The front plate of a powered overshoe is a stiff plastic moulding, and a work boot's toe must not slip on it when wet. This part gives the grip. x runs rearward from the middle axle, y across from the centre line.

- The plate's flat top runs from x = 2 to −122. Its half width is about 70 mm at x = −40, 52 mm at −88 and 20 mm at −118, ahead of which the nose is round.
- The plate can be sunk by up to 1.2 mm to suit.
- Strap slots, 28 × 4 mm, at x = −39, y = ±65, stay open.
- Open cores in the plate must be covered: up to y = ±59.2 from x = −22 to −53, ±62.8 at −57, ±57 at −72 and ±45.6 at −91.6.
- Countersunk M4 heads at (−20, ±16) and (−85, 0) must stay within reach.
- Load: a 100 kg wearer. Rain and dirt. 6,000 a year.

Grip in the wet and a flat shape point to sheet rubber. EPDM stands weather well, and a steel-rule die cuts the whole outline with its holes in one stroke, with no mould to pay for. A film of water takes much of smooth rubber's grip, so the sheet is ordered with one face fabric-impressed: the raised weave presses through the film, and the water escapes between. The outline fits either way up, so whoever glues the tread must check that the impressed face is on top. The sheet must still be tried wet under a boot before the series is cut.

At 1 mm the sheet fits the sunk plate and ends flush, so no edge stands up for the boot to peel. Beside the strap slots its edge keeps to y = ±60.5, which leaves 2.5 mm to each slot and still covers the cores. Ahead of the slots it steps out to ±64, because the cores reach further there, and then follows the nose to x = −120.

Three 9.6 mm holes clear the 9 mm screw heads, so the plate can come off without tearing up the tread. Glue alone holds the tread down, and EPDM takes most glues badly: roughen and degrease the sheet's smooth underside and the plate, use a contact adhesive rated for EPDM and for the plate's plastic, and peel a soaked sample before the series. The drawing still lacks the roughening and the adhesive. The outline is the same on both sides of the centre line, so one part serves left and right shoes.

CAD program (build123d, mm):

```python
"""Toe tread."""

from build123d import *

WHEEL_R = 29
FRONT = (-85, WHEEL_R)
LEAF_SCREWS = ((-20, 57.5), (-52, 40.5))
TREAD_T = 1
TOE_SCREWS = ((LEAF_SCREWS[0][0], 16), (LEAF_SCREWS[0][0], -16), (FRONT[0], 0))


def polygon(corners):
    """A polygon of (x, y) or (x, y, corner radius)."""
    clockwise = sum(a[0] * b[1] - b[0] * a[1] for a, b in zip(corners, [*corners[1:], corners[0]])) < 0
    with BuildSketch() as sketch:
        Polygon(*[c[:2] for c in corners][::-1 if clockwise else 1], align=None)
        for c in corners:
            if len(c) > 2:
                fillet(sketch.vertices().sort_by_distance((*c[:2], 0))[0], c[2])
    return sketch.sketch


def both_sides(half, inset=0):
    """A plan outline that is symmetric about y = 0, from its corners on the +y side."""
    outline = polygon(half + [(x, -y, *r) for x, y, *r in reversed(half)])
    return grown(outline, -inset) if inset else outline


def grown(outline, amount):
    with BuildSketch() as sketch:
        add(outline)
        offset(amount=amount)
    return sketch.sketch


def turned(steps):
    """A round body about Z through (diameter, z) steps."""
    with BuildPart() as body:
        with BuildSketch(Plane.XZ):
            Polygon((0, steps[0][1]), *[(d / 2, z) for d, z in steps if d], (0, steps[-1][1]), align=None)
        revolve(axis=Axis.Z)
    return body.part


def along_z(centre, *steps):
    return turned(steps).moved(Pos(*centre))


def toe_tread_outline():
    return both_sides([(0, 60.5, 3), (-55, 60.5, 1), (-56, 64, 1.5), (-86, 52.3, 55), (-120, 20.5, 38)])


with BuildPart() as tread:
    # The sheet's top face is fabric-impressed for grip in the wet; its smooth face, at z = 0, is glued down
    extrude(toe_tread_outline(), TREAD_T, dir=(0, 0, 1))
    add([along_z(at, (9.6, 0), (9.6, TREAD_T)) for at in TOE_SCREWS], mode=Mode.SUBTRACT)

result = tread.part
```
